A 12 mm steel ball supports the front of a desk robot, and this part keeps it in place while it rolls every way. Measure down from the flat face above that closes the part. The ball's centre is 7.5 mm down and the floor 13.5 mm. Four 3 mm steel balls bear on the big one at a radius of 5.3 mm, 2.2 mm down. A cage 12.4 mm in diameter reaches 3.2 mm in from the face. Its floor, 0.7 mm down, bears on the small balls from above. Two 2 mm tapping screws come through the face 8 mm either side of the axis, midway between small balls, and reach 5.4 mm down. The load is 0.5 N, indoors with some dust. The balls are dropped in from the face's side, and the big one must not fall out when the robot is lifted. 10,000 a year.

The balls need a smooth, slippery seat and the screws a tough one, so the part is acetal. It is injection moulded and parted at its open end.

It is 10.7 mm high, which leaves 2.8 mm of ball showing above the floor. The ball's room has 0.2 mm of play all round and closes to a mouth of 11.2 mm, so the 12 mm ball can't pass.

Each small ball is pushed outward and up by the big one. The cage's floor stops it upward. Outward it rests on the two edges of a window 2 mm wide, so it touches this part at two points and not over a whole pocket. Four slides form the windows.

The ears are 7.2 mm high with 1.6 mm pilots, 6 mm deep, so the screws don't bottom. With the screws 8 mm from the axis, 0.7 mm of plastic remains between each one and the ball's room.

The part in CadQuery (millimetres):

```python
"""Caster cup. z = 0 is the face that closes it, and +z points down to the floor."""

import math
import cadquery as cq

DRAFT = 0.5
SLOPE = math.tan(math.radians(DRAFT))
TYRE_D = 33
AXLE_Z = TYRE_D / 2
MOTOR_H = 10
LOWER_Z = AXLE_Z + MOTOR_H / 2
TAPPING_PILOT = 1.6
BALL_D = 12
SUPPORT_D = 3
SUPPORTS = 4
SUPPORT_ANGLE = 45
CASTER_D, CASTER_EAR_D, CASTER_TURN = 15.5, 5.6, 45
CASTER_PITCH = 16
RISER_H = 8
CUP_H, CUP_EAR_H, CUP_EDGE_R, CUP_LIP, BALL_PLAY, CUP_PILOT_L = 10.7, 7.2, 1.2, 0.5, 0.2, 6
POCKET_D, POCKET_H, CUP_WINDOW_W, CUP_WINDOW_Z = 3.2, 4.4, 2, 0.9
BALL_IN_CUP = LOWER_Z - RISER_H - BALL_D / 2
SUPPORT_R = (BALL_D + SUPPORT_D) / 2 * math.cos(math.radians(SUPPORT_ANGLE))
SUPPORT_IN_CUP = BALL_IN_CUP - (BALL_D + SUPPORT_D) / 2 * math.sin(math.radians(SUPPORT_ANGLE))


def cup_room():
    """What the mould's core forms: the ball's room behind its lip, the small balls' pockets and the screws' pilots."""
    r = BALL_D / 2 + BALL_PLAY
    lip = math.sqrt(r * r - (CUP_H - CUP_LIP - BALL_IN_CUP) ** 2)
    half = math.asin((CUP_H - CUP_LIP - BALL_IN_CUP) / r) / 2
    pocket = SUPPORT_R + math.sqrt(SUPPORT_D ** 2 - CUP_WINDOW_W ** 2) / 2 - math.sqrt(POCKET_D ** 2 - CUP_WINDOW_W ** 2) / 2
    room = (
        cq.Workplane("XZ")
        .moveTo(lip, CUP_H - CUP_LIP)
        .lineTo(lip, CUP_H)
        .lineTo(0, CUP_H)
        .lineTo(0, 0)
        .lineTo(r + 0.08, 0)
        .lineTo(r, BALL_IN_CUP)
        .threePointArc((r * math.cos(half), BALL_IN_CUP + r * math.sin(half)), (lip, CUP_H - CUP_LIP))
        .close()
        .revolve(360, (0, 0, 0), (0, 1, 0))
    )
    pockets = (
        cq.Workplane("XY")
        .polarArray(pocket, 0, 360, SUPPORTS)
        .circle(POCKET_D / 2 + SLOPE * SUPPORT_IN_CUP)
        .extrude(POCKET_H, taper=DRAFT)
    )
    pilots = (
        cq.Workplane("XY")
        .polarArray(CASTER_PITCH / 2, CASTER_TURN, 360, 2)
        .circle(TAPPING_PILOT / 2)
        .extrude(CUP_PILOT_L)
    )
    return room.union(pockets).union(pilots)


def cup_window(turn):
    """One of the windows on whose edges the small balls rest."""
    return (
        cq.Workplane("XY")
        .box(CASTER_D, CUP_WINDOW_W, POCKET_H - CUP_WINDOW_Z, centered=(False, True, False))
        .translate((SUPPORT_R, 0, CUP_WINDOW_Z))
        .rotate((0, 0, 0), (0, 0, 1), turn)
    )


cup = (
    cq.Workplane("XY")
    .slot2D(CASTER_PITCH + CASTER_EAR_D, CASTER_EAR_D, CASTER_TURN)
    .extrude(CUP_EAR_H, taper=2 * DRAFT)
    .faces(">Z")
    .edges()
    .fillet(CUP_EDGE_R / 2)
    .union(cq.Workplane("XY").circle(CASTER_D / 2).extrude(CUP_H, taper=2 * DRAFT))
    .faces(">Z")
    .edges()
    .fillet(CUP_EDGE_R)
    .cut(cup_room())
)
for k in range(SUPPORTS):
    cup = cup.cut(cup_window(k * 360 / SUPPORTS))

result = cup
```
